An outdoor capacitor unit has a rainproof steel case. This part carries the fuse block, earth terminal and lamp socket inside its back panel. Positions are from the fuse block's centre, depths from the panel's inner face.

- Panel: flat steel, 262 mm clear width, not to be pierced.
- Fuse block: 34 mm deep; its rim, 89 mm wide and 108 mm high, needs flat support. Two M4 screws, 50 mm either side, end 5 mm behind the rim.
- Capacitors lift out past a plane 46.5 mm from the panel.
- Pulling a fuse: 100 N forward, up to 28 mm off centre.
- Earth lug: 12 mm wide, on an M5 stud 66 mm right, 42 mm up, extending 20 mm above it. Its set screw must not turn it. This joint earths the case: bare metal, no rust.
- Lamp socket: body 13.8 × 9.6 mm, plugged from above, 72 mm left, 58 mm down, 24.5 mm out.
- Lamp leads: tied 56 mm left, 24 mm up.
- 2,000 a year.

Since the panel can't be pierced, I make a hat-shaped bracket and spot-weld its outward flanges to it. The face stands 10.5 mm out. That clears the screw ends and puts the block's front at 44.5 mm, 2 mm behind a passing capacitor.

It is 1.5 mm galvanised steel, laser-cut and bent, then welded to the panel and only after that powder-coated, since spot welds need bare metal. The earth face is masked, and its zinc keeps it from rusting. A height of 112 mm supports the whole rim.

A 100 N pull 28 mm off centre puts 66 N on the nearer leg. At the block's screw, 40 mm in, the weakest section averages 66 × 40 / 37 mm³ = 71 MPa, about half of 140 MPa, a cautious yield for this steel.

Two tabs bent forward from the top edge stand 12.6 mm apart, 15.5 mm above the stud, and stop the lug turning. A shelf bent from the bottom edge has a 14.2 × 10 mm hole for the socket, 0.2 mm clear each side before coating. Two slots leave a 5 mm bar for the cable tie.

CAD program (build123d, mm):

```python
"""Block bracket. X and Z start at the fuse block's centre; the panel's inner face is at Y = 52.5, and -Y is forward."""

from build123d import *

T, BEND_R = 1.5, 1.5
CORNER = T + BEND_R
DEPTH = 108
BACK = DEPTH / 2
LAP = 18
CLINCH = {4: (5.4, 7.9), 5: (6.4, 8.7)}  # shank and body of the clinch nuts
STUD_D = 5  # clinch studs
BRACKET_Y = 42
BRACKET_H = 112
BRACKET_SPAN = 90
EARTH_STUD, FORK_W, FORK_H = (66, 42), 10, 10
TIE, TIE_SLOT, TIE_BAR = (-56, 24), (8, 3), 5
SHELF_X, SHELF_W, SHELF_H, SOCKET_H = -72, 28, 26, 14
SOCKET_HOLE = (14.2, 10)
BLOCK_SCREWS = [(-50, 0), (50, 0)]
LUG_W = 12
LUG_SEAT = LUG_W + 0.6


def symmetric(*half):
    return [(-u, v) for u, v in reversed(half)] + list(half)


M = T / 2
BRACKET_PLAN = symmetric((BRACKET_SPAN, BRACKET_Y + M), (BRACKET_SPAN, BACK - T - M), (BRACKET_SPAN + LAP, BACK - T - M))
FORK_Z = BRACKET_H / 2 + CORNER - M
FORK_SIDE = [(BRACKET_Y + M, FORK_Z - LAP), (BRACKET_Y + M, FORK_Z), (BRACKET_Y - FORK_H, FORK_Z)]
FORK_SPANS = [(x, x + FORK_W) for x in (EARTH_STUD[0] - LUG_SEAT / 2 - FORK_W, EARTH_STUD[0] + LUG_SEAT / 2)]
SHELF_SIDE = [(BRACKET_Y + M, LAP - FORK_Z), (BRACKET_Y + M, -FORK_Z), (BRACKET_Y - SHELF_H, -FORK_Z)]
SHELF_SPAN = SHELF_X - SHELF_W / 2, SHELF_X + SHELF_W / 2


def bent(plane, line, start, end, t=T, radii=None):
    """Sheet bent along a middle line on a plane, from start to end along the plane's normal."""
    with BuildPart(mode=Mode.PRIVATE) as sheet:
        with BuildSketch(plane.offset(start)):
            for side in (Side.LEFT, Side.RIGHT):
                with BuildLine():
                    FilletPolyline(line, radius=[r + t / 2 for r in radii or [BEND_R] * (len(line) - 2)])
                    offset(amount=t / 2, side=side)
                make_face()
        extrude(amount=end - start, dir=plane.z_dir)
    return sheet.part


def bracket_openings():
    """Holes for the block's nuts and the earth stud, and a bar for a cable tie."""
    with BuildSketch(mode=Mode.PRIVATE) as openings:
        with Locations(BLOCK_SCREWS):
            Circle(CLINCH[4][0] / 2)
        with Locations(EARTH_STUD):
            Circle(STUD_D / 2)
        with Locations(TIE), GridLocations(TIE_BAR + TIE_SLOT[1], 0, 2, 1):
            SlotOverall(*TIE_SLOT, rotation=90)
    return openings.sketch


with BuildPart() as bracket:
    add(bent(Plane.XY, BRACKET_PLAN, -BRACKET_H / 2, BRACKET_H / 2))
    for span in FORK_SPANS:  # cheeks for the earth lug
        add(bent(Plane.YZ, FORK_SIDE, *span))
    add(bent(Plane.YZ, SHELF_SIDE, *SHELF_SPAN))  # shelf for the lamps' socket
    with Locations((SHELF_X, BRACKET_Y - SOCKET_H, -FORK_Z)):
        Box(*SOCKET_HOLE, T, mode=Mode.SUBTRACT)
    with BuildSketch(Plane.XZ.offset(-BRACKET_Y)):
        add(bracket_openings())
    extrude(amount=-T, mode=Mode.SUBTRACT)

result = bracket.part
```
